Each fan pod of a small robot aircraft is made of two separate rings, one above the other. Three of these pieces, with a bar on the fourth side, hold the rings in line.

Heights are from the pod's centre.
- Upper ring: from 0.5 to 24.5 mm, with a wider lip from 21.5 up.
- Lower ring: from -23.5 to -4 mm.
- Both have flat ribs, 5.6 mm wide and flush with each other, with holes for 1.7 mm screws at 15.5, 4.5, -9 and -19.5 mm. The ribs are 4.4 mm deep down to the bore, where a propeller turns.
- Load: the lower rotor's 0.65 N thrust and the weight of its ring, together under 1 N.
- It must come off for a propeller change.
- 180 a year, used indoors.

Strength hardly matters here. Even if one strip took the whole 1 N, the section beside a screw hole is (5.6 - 2.05) x 1.8 = 6.4 mm², under 0.2 MPa of plain pull. Alone it would also be bent, as the load acts at the pod's axis, 31.3 mm from the strip's middle: 31.3 N mm on 3.55 x 1.8² / 6 = 1.9 mm³ gives about 16 MPa, a third of the 50 MPa or so that PLA bears. With all four sides screwed on, they share the load and hardly bend. What counts is keeping the rings square to each other, so each ring gets two screws and can't rock on a single one.

The strip is as wide as the rib. It runs from -23 to 19.5 mm, which stops it 2 mm short of the lip. At 1.8 mm thick, a 6 mm screw enters the rib by 4.2 mm and ends just short of the bore.

PLA is enough on the outside of the pod. Printed flat, a strip is nine layers of 0.2 mm, all running along its length, and a batch fits on one bed without support. The corners are chamfered 0.5 mm.

The part in build123d (millimetres):

```python
"""Tie strip."""

from typing import NamedTuple
from build123d import *

X = Vector(1, 0, 0)
CUT = Mode.SUBTRACT
SCREW_D, SMALL = 2, 1.7  # thread-forming screws, which lock themselves; each enters two diameters or more
CLEAR_D = {SCREW_D: 2.3, SMALL: 2.05}
DRILLED_EYE = 3.1
RIB_W = 5.6
RIB_R = 30.4
STRIP_T, STRIP_Z, STRIP_CORNER = 1.8, (-23, 19.5), 0.5
STRIP_SCREWS_Z = (15.5, 4.5, -9, -19.5)


class Screw(NamedTuple):
    """Where a head bears, the way it faces, the screw's length, and how much of that passes freely."""
    at: Vector
    out: Vector
    length: int
    grip: float
    d: float = SCREW_D
    kind: str = "Screw"
    sleeve: int = 0  # the length of the sleeve under its head
    eye: float = DRILLED_EYE  # the hole that turns on that sleeve


STRIP_SCREWS = [Screw(Vector(RIB_R + STRIP_T, 0, z), X, 6, STRIP_T, SMALL) for z in STRIP_SCREWS_Z]


def half(size):
    return -size, size


def block(x, y, z, mode=Mode.ADD):
    """A box between three pairs of faces."""
    with Locations(tuple(sum(span) / 2 for span in (x, y, z))):
        Box(*(abs(span[1] - span[0]) for span in (x, y, z)), mode=mode)


def bore(at, out, diameter, depth):
    with Locations(Plane(at, z_dir=out)):
        Cylinder(diameter / 2, depth, align=(Align.CENTER, Align.CENTER, Align.MAX), mode=CUT)


def clearance_holes(screws):
    for s in screws:
        bore(s.at, s.out, CLEAR_D[s.d], s.grip)


with BuildPart() as strip:
    block((RIB_R, RIB_R + STRIP_T), half(RIB_W / 2), STRIP_Z)
    chamfer(strip.edges().filter_by(Axis.X), STRIP_CORNER)
    clearance_holes(STRIP_SCREWS)

result = strip.part
```
